The steering pivot of our ride-on screed is a vertical pin whose nut sits underneath, where only one spanner fits. I need a small piece that stops the pin from turning while the nut is worked; allow 200 N m.

Take the pin's axis and the top of the yoke plate as datum. The plate is 15 mm weldable structural steel. The pin's head lies on it, 52 in diameter and 12 high, with two flats 46 apart. The flats face left and right, so the left one stands 23 from the axis. A footboard lies 16 above the plate, and its bearer begins 55 to the left of the axis. The pin must still lift out upward. Grout and water get in here. We build 60 machines a year, with one piece in each.

One flat of the head is enough to hold the pin, so this is a plain block standing beside it: 16 x 40 mm, laser-cut from 10 mm S355 and welded to the plate. It stands 0.5 mm off the flat, so the pin drops in freely and turns only about 2.5 degrees before its corner meets the block.

That corner then bears about 11 mm off the axis, so 200 N m becomes 18 kN. Welds of 4 mm throat on the three free sides, 72 mm in all, carry that at about 63 MPa on average. The push comes 11 mm off the block's middle and about 5 mm above the plate, so it also twists and tips the block: at the inner end of the nearer short weld the stress reaches about 190 MPa, still below the 240 MPa or so that fillet welds in S355 may bear. The 40 length covers the whole flat, which is 24 long, with room for weld at the ends. At 10 high it stays below the head's top and 6 under the footboard. The corners are rounded to 3 mm. It is painted with the yoke.

The model, in CadQuery:

```python
"""Kingpin keeper. The origin lies on the yoke plate, in the middle of the face toward the pin's flat, 23.5 to the left of the pin's axis; x points left."""

import cadquery as cq

LUG_T = 10


def make_kingpin_keeper():
    return (
        cq.Workplane("XY")
        .box(16, 40, LUG_T, centered=(False, True, False))
        .edges("|Z")
        .fillet(3)
    )


result = make_kingpin_keeper()
```
